Set the preload of a crankshaft's two tapered bearings with this part. It lies in a 29.985 mm bore, between the end face of a bearing cup and an internal circlip for 30 mm bores. The cup's face is 30 mm outside and 23.9 mm inside, with the turning cone and cage within. The gap between cup and circlip differs from one reducer to the next, from 0.8 to 1.8 mm, and is measured before assembly. At an emergency stop the bearing pushes with about 3.4 kN along the axis. Two go into each reducer: 6,000 a year, in grease.

The gap can't be known in advance, so the thickness is graded from 0.8 to 1.8 mm and chosen by measurement; 1.2 mm is the nominal grade. A threaded adjuster would do the same, but needs a fine thread and a lock in a short bore.

The outside is 29.8 mm, which drops into the bore with 0.19 mm of play. The 24.5 mm hole is larger than the cup's, so nothing overhangs toward the cone and cage. The ring that remains has 226 mm², of which the circlip covers about 140. There 3.4 kN gives 24 MPa, which is little for hardened steel.

It is blanked from hardened spring steel strip and ground to its grade. Strip of 1.52 mm serves the thinner grades, and 1.9 mm those above 1.4. Hard, parallel faces keep the preload from settling.

The part in OpenSCAD (millimetres):

```openscad
// Crank shim.

$fn = 96;

crank_shim_bore = 24.5;
crank_shim_od = 29.8;
crank_shim_t = 1.2;  // graded 0.8 to 1.8 to set the preload
eps = 0.01;

difference() {
    cylinder(d = crank_shim_od, h = crank_shim_t);
    translate([0, 0, -eps])
        cylinder(d = crank_shim_bore, h = crank_shim_t + 2 * eps);
}
```
